This pinion brings a servo motor's torque to the first wheel of a robot's arm drive: 13 N m all the time and 25 N m at peak, in both directions. The motor's shaft end, the datum, has a 14 mm socket 42 mm deep with a keyway for a key 5 x 5 x 28 mm. The wheel has 144 teeth of module 1.25, shifted by −0.4; its axis lies 98.125 mm away, and its teeth stand 2 to 20 mm in front of the datum. Centres are fixed, and pinion and motor must come out together. It runs in oil, and 3,000 a year are wanted.

At this centre distance the pinion has 13 teeth. So few would be undercut without a shift; +0.4 prevents that and matches the wheel. The teeth are 22 mm long, 2 mm more than the wheel's at each side, to allow for the motor's axial position. As nothing can be adjusted, they are cut thinner for 0.12 mm of play.

Tips are 19.75 mm across, so the pinion has to be one piece with its shank. The shank is 40 mm long and 0.03 mm over the socket's size, and is pressed in. The key alone would bear the peak at 25 / 0.007 / (2 x 23) = 78 MPa.

The tooth force of 3.3 kN acts 11 mm in front of the socket and bends the shank with about 130 MPa at peak. I case-harden only the teeth of this 16MnCr5 piece, and leave the shank soft and solid.

The model, in build123d:

```python
"""Motor 4 pinion, about Z. The motor's shaft end, the datum, lies at Z = -179; the shank points to +Z, and the teeth stand on the -Z side."""

import math
from collections import namedtuple
from build123d import *

Gear = namedtuple("Gear", "module teeth shift start end backlash", defaults=(0.02,))  # at this backlash the flanks are ground after hardening
Bearing = namedtuple("Bearing", "name bore outside width set_back")  # set_back: how much narrower the outer ring is
Motor = namedtuple("Motor", "name side length flange pilot circle screw shaft nose socket centre_screw kg amps brake_amps")
Bore = namedtuple("Bore", "up spots d top floor cored fit", defaults=(0, True))  # a fit has a lead-in and a finish cut
Holes = namedtuple("Holes", "up spots d top depth kind slant", defaults=("drill", Location()))  # drill, blind (drill), tap, fine (tap), ream or spot (face); slanted ones have a frame of their own
BackFace = namedtuple("BackFace", "up spot d level through fit", defaults=(False,))  # cut from behind, through a bore
Gap = namedtuple("Gap", "up spot d top floor through")  # the two inner faces of a fork, cut through its bore
Tick = namedtuple("Tick", "up start end level")  # an engraved zero mark


def polar(r, angle, at=(0, 0)):
    return at[0] + r * math.cos(math.radians(angle)), at[1] + r * math.sin(math.radians(angle))


def heading(a, b):
    return math.degrees(math.atan2(b[1] - a[1], b[0] - a[0]))


PITCH = {3: 0.5, 4: 0.7, 5: 0.8, 6: 1, 8: 1.25, 10: 1.5, 12: 1.75, 16: 2, 27: 2, 100: 2}  # M27 and M100 are fine threads
LEAD_IN = 0.6
TIGHT = 0.03  # goes onto a pressed shank's diameter, and comes off the seat of a pressed bearing
DRILL_POINT = 140
PINION_PLAY = 0.12  # a motor's pinion meshes on fixed centres; the stages after it divide its play by 10 to 36
TICK_DEPTH = 1
PLUG_PITCH = 1.5
BIG_MOTOR = Motor("AC servo motor 400 V 5.5 kW, 30 N m at stall, 90 N m peak, 4000 rpm at most, with resolver and 24 V brake 60 N m", 180, 285, 18, 130, 215, 12, 38, 40, 24, 8, 26, 15, 1)
ARM_MOTOR = Motor("AC servo motor 400 V 3 kW, 13 N m at stall, 39 N m peak, 4000 rpm at most, with resolver and 24 V brake 20 N m", 130, 270, 14, 95, 150, 8, 28, 40, 14, None, 13, 6.5, 0.7)
WRIST_MOTOR = Motor("AC servo motor 400 V 2 kW, 8.5 N m at stall, 25 N m peak, 4000 rpm at most, with resolver, 24 V brake 12 N m and moulded-in leads", 100, 215, 10, 80, 115, 6, 25, 22, 14, None, 7.5, 4.5, 0.5)
TILT_MOTOR = WRIST_MOTOR._replace(name=WRIST_MOTOR.name.replace("moulded-in leads", "sockets on its lid"))
SOCKET_DEPTH = 42
SHAFT_BEARING = Bearing("gear shaft tapered roller bearing, 27 kN", 25, 47, 15, 3.5)
PINION_1 = Gear(3, 18, 0, 332, 362, PINION_PLAY)
MOTOR_1_SEAT = 428
GEAR_4_FLOOR = -175
MOTOR_4_SEAT = -139
PINION_4 = Gear(1.25, 13, 0.4, -201, MOTOR_4_SEAT - ARM_MOTOR.nose, PINION_PLAY)
SHAFT_4 = Gear(2.5, 12, 0.4, -258, -201)
SHAFT_KEY = (8, 7, 18, 4)
PINION_KEYS = {24: (8, 7, 36, 4), 14: (5, 5, 28, 3)}  # by the shank's diameter; by themselves they bear the peak torque at 68 and 77 MPa
SHAFT_5B = Gear(4, 14, 0.35, 104, 153)
SHAFT_5A = Gear(2, 17, 0.2, 151, 173)
PINION_5 = Gear(1.25, 15, 0.3, 114, 136, PINION_PLAY)
WHEEL_5A_HUB = 115
ADD = Mode.ADD
CUT = Mode.SUBTRACT
PLANES = {"X": Plane.YZ, "Y": Plane.XZ, "Z": Plane.XY}
AXES = {"X": Vector(1, 0, 0), "Y": Vector(0, 1, 0), "Z": Vector(0, 0, 1)}
CENTRE = [(0, 0)]


def sign(up):
    return -1 if up[0] == "-" else 1


def point(axis, spot, level):
    return PLANES[axis[-1]].from_local_coords(spot) + AXES[axis[-1]] * level


def seat(up, spot=(0, 0), level=0, turn=0):
    """A place whose Z looks along `up`, and whose X lies `turn` degrees from the spot's first coordinate toward its second."""
    return Plane(point(up, spot, level), point(up, polar(1, turn), 0), AXES[up[-1]] * sign(up)).location


def outline(corners, grow=0):
    """A polygon whose corners may have a radius, grown all round by `grow`."""
    with BuildSketch() as sketch:
        spots = [corner[:2] for corner in corners]
        clockwise = sum(a[0] * b[1] - a[1] * b[0] for a, b in zip(spots, spots[1:] + spots[:1])) < 0
        Polygon(*(spots[::-1] if clockwise else spots), align=None)
        for u, v, radius in (corner for corner in corners if len(corner) > 2):
            fillet(sketch.vertices().sort_by_distance((u, v, 0))[0], radius)
        if grow:
            offset(amount=grow)
    return sketch.sketch


def hull(circles, grow=0):
    """The outline of a belt led anticlockwise round the circles; a negative radius bends it inward."""
    circles = [(u, v, r + grow) for u, v, r in circles]
    pairs = list(zip(circles, circles[1:] + circles[:1]))
    normals = [heading(a, b) - math.degrees(math.acos((a[2] - b[2]) / math.dist(a[:2], b[:2]))) for a, b in pairs]
    with BuildSketch() as sketch:
        with BuildLine():
            for (a, b), normal, following in zip(pairs, normals, normals[1:] + normals[:1]):
                wrap = (following - normal) % 360 - 360 * (b[2] < 0)
                Line(polar(a[2], normal, a), polar(b[2], normal, b))
                ThreePointArc(*(polar(b[2], normal + wrap * share, b) for share in (0, 0.5, 1)))
        make_face()
    return sketch.sketch


def oblong(width, height, radius=0, spots=CENTRE, turn=0):
    with BuildSketch() as sketch:
        with Locations(*spots):
            if radius:
                RectangleRounded(width, height, radius, rotation=turn)
            else:
                Rectangle(width, height, rotation=turn)
    return sketch.sketch


def circles(spots, d):
    with BuildSketch() as sketch:
        with Locations(*spots):
            Circle(d / 2)
    return sketch.sketch


def laid(axis, sketch, level):
    return Pos(AXES[axis[-1]] * level) * PLANES[axis[-1]].location * sketch


def prism(axis, sketch, start, end, mode=ADD):
    """Extrudes a sketch from one level to another."""
    return extrude(laid(axis, sketch, min(start, end)), abs(end - start), dir=AXES[axis[-1]], mode=mode)


def turned(axis, profile, spots=CENTRE, mode=ADD, slant=Location()):
    """Revolves a profile about the axis through each spot."""
    with BuildPart() as body:
        revolve(Plane.XZ * outline(profile), Axis.Z)
    add([slant * seat(axis[-1], spot) * body.part for spot in spots], mode=mode)


def dome(axis, circles, steps, mode=ADD, ruled=False):
    """Lofts a hull through steps (level, inset)."""
    loft([laid(axis, hull(circles, -inset), level) for level, inset in steps], ruled=ruled, mode=mode)


def thread_pitch(holes):
    return PLUG_PITCH if holes.kind == "fine" else PITCH[holes.d]


def pilot_drill(holes):
    """Diameter and full depth of the drill that opens these holes."""
    if holes.kind in ("tap", "fine"):
        return round(holes.d - thread_pitch(holes), 1), holes.depth + 2 * thread_pitch(holes)
    if holes.kind == "ream":
        return holes.d - 0.2, holes.depth + 1
    return holes.d, holes.depth


def machine(cuts):
    """Takes a list of cuts out of the piece."""
    for cut in cuts:
        down = -sign(cut.up)
        if isinstance(cut, Bore):
            r, lead = cut.d / 2, LEAD_IN * cut.fit
            mouth = [(r + lead, cut.top), (r, cut.top + down * lead)] if lead else [(r, cut.top)]
            turned(cut.up, [(0, cut.top), *mouth, (r, cut.floor), (0, cut.floor)], cut.spots, CUT)
        elif isinstance(cut, Holes):
            d, depth = pilot_drill(cut)
            tip = 0 if cut.kind == "spot" else d / 2 / math.tan(math.radians(DRILL_POINT / 2))
            wall = [(cut.d / 2, 0), (cut.d / 2, cut.depth)] + [(d / 2, cut.depth), (d / 2, depth)] * (d < cut.d)
            turned(cut.up, [(r, cut.top + down * deep) for r, deep in [(0, 0), *wall, (0, depth + tip)]], cut.spots, CUT, cut.slant)
        elif isinstance(cut, BackFace):
            prism(cut.up, circles([cut.spot], cut.d), cut.level, cut.level + down * 3, CUT)
            if cut.fit:
                r, inside = cut.through / 2, cut.level - down * LEAD_IN
                turned(cut.up, [(0, cut.level), (r + LEAD_IN, cut.level), (r, inside), (0, inside)], [cut.spot], CUT)
        elif isinstance(cut, Gap):
            prism(cut.up, circles([cut.spot], cut.d), cut.top, cut.floor, CUT)
        elif isinstance(cut, Tick):
            deep = 0.95 * TICK_DEPTH
            dome(cut.up, [(*cut.start, TICK_DEPTH), (*cut.end, TICK_DEPTH)], [(cut.level - down, -1), (cut.level + down * deep, deep)], CUT, ruled=True)


def tip_radius(gear):
    return gear.module * (gear.teeth / 2 + 1 + gear.shift)


def cut_teeth(gear):
    """Cuts the gaps of a 20 degree involute gear about Z; a tooth stands on X."""
    pressure, pitch_r = math.radians(20), gear.module * gear.teeth / 2
    base, tip = pitch_r * math.cos(pressure), tip_radius(gear)
    root = tip - 2.25 * gear.module
    half = (math.pi / 2 + 2 * gear.shift * math.tan(pressure) - gear.backlash / gear.module) / gear.teeth

    def flank(r, side):
        roll = math.acos(min(base / r, 1))
        thick = math.degrees(half + math.tan(pressure) - pressure - math.tan(roll) + roll)
        return polar(r, 180 / gear.teeth + side * (180 / gear.teeth - thick))

    foot = max(root, base)
    shares = (0, 0.03, 0.12, 0.27, 0.46, 0.72, 1) if gear.teeth < 20 else (0, 0.2, 0.42, 0.7, 1) if gear.module > 3 else (0, 0.47, 1)
    radii = [foot + (tip + 0.1 - foot) * share for share in shares]
    with BuildSketch() as gap:
        with BuildLine():
            for side in (-1, 1):
                for k in range(0, len(radii) - 1, 2):
                    ThreePointArc(*(flank(r, side) for r in radii[k:k + 3]))
                if foot > root:
                    Line(flank(root, side), flank(foot, side))
            Line(flank(root, -1), flank(root, 1))
            Polyline(flank(radii[-1], -1), polar(tip + 1, 180 / gear.teeth), flank(radii[-1], 1))
        make_face()
    prism("Z", Sketch([Rot(0, 0, 360 * k / gear.teeth) * gap.face() for k in range(gear.teeth)]), gear.start, gear.end, CUT)


def chamfered(profile, size=0.5):
    """A turned profile with its outer corners broken."""
    area = sum(a[0] * b[1] - a[1] * b[0] for a, b in zip(profile, profile[1:] + profile[:1]))
    corners = []
    for before, corner, after in zip(profile[-1:] + profile, profile, profile[1:] + profile[:1]):
        back, on = Vector(before) - Vector(corner), Vector(after) - Vector(corner)
        if corner[0] and on.cross(back).Z * area > 0 and abs(back.dot(on)) < 1e-6 and min(back.length, on.length) > 2.5 * size:
            corners += [tuple(Vector(corner) + way.normalized() * size)[:2] for way in (back, on)]
        else:
            corners.append(corner)
    return corners


def stepped(outside, inside=()):
    """A turned profile from steps (diameter, from, to) in rising order, outside and inside."""
    bore = inside or [(0, outside[0][1], outside[-1][2])]
    walls = [[(d / 2, level) for d, *levels in steps if levels[0] != levels[1] for level in levels] for steps in (outside, bore)]
    return chamfered(walls[0] + walls[1][::-1])


def key_outline(key, spot=(0, 0), turn=0):
    with BuildSketch() as sketch:
        with Locations(spot):
            SlotOverall(key[2], key[0], rotation=turn)
    return sketch.sketch


def toothed(gear):
    return 2 * tip_radius(gear), gear.start, gear.end


JOURNAL = SHAFT_BEARING.bore + 0.02  # m6
WHEEL_SEATS = {SHAFT_4: JOURNAL, SHAFT_5A: JOURNAL, SHAFT_5B: 40}
SHANK = SOCKET_DEPTH - 2
MOTOR_1_NOSE = MOTOR_1_SEAT - BIG_MOTOR.nose
PINION_4_BLANK = stepped([toothed(PINION_4), (ARM_MOTOR.socket + TIGHT, PINION_4.end, PINION_4.end + SHANK)])


def key_reach(motor):
    """From a pinion's shoulder to the middle of its key, which keeps to the shank's far end."""
    return SHANK - 2 - PINION_KEYS[motor.socket][2] / 2


KEY_4 = (SHAFT_4.end + GEAR_4_FLOOR) / 2
KEY_5A = (WHEEL_5A_HUB + SHAFT_5A.start) / 2
KEY_5B = (SHAFT_5B.end + SHAFT_5A.end) / 2
KEY_SEATS = {  # key, level of its middle, diameter
    **{shaft: (SHAFT_KEY, level, round(WHEEL_SEATS[shaft])) for shaft, level in ((SHAFT_4, KEY_4), (SHAFT_5A, KEY_5A), (SHAFT_5B, KEY_5B))},
    **{pinion: (PINION_KEYS[motor.socket], shoulder + side * key_reach(motor), motor.socket) for pinion, motor, shoulder, side in (
        (PINION_1, BIG_MOTOR, MOTOR_1_NOSE, 1), (PINION_4, ARM_MOTOR, PINION_4.end, 1), (PINION_5, TILT_MOTOR, PINION_5.start, -1))}}


def keyway_top(key, bore):
    return bore / 2 + key[1] - key[3] + 0.3


def cut_keyway(key, bore, start=-500, end=500):
    top = keyway_top(key, bore)
    prism("Z", oblong(top, key[0], 0, [(top / 2, 0)]), start, end, CUT)


def cut_key_seat(key, level, d):
    prism("X", key_outline(key, (0, level), 90), d / 2 - key[3], d / 2 + 0.1, CUT)


profile = PINION_4_BLANK
gear = PINION_4
holes = ()
keyway = None

with BuildPart() as piece:
    revolve(Plane.XZ * outline(profile), Axis.Z)
    machine(holes)
    if keyway:
        cut_keyway(*keyway)
    if gear in KEY_SEATS:
        cut_key_seat(*KEY_SEATS[gear])
    cut_teeth(gear)

result = piece.part
```
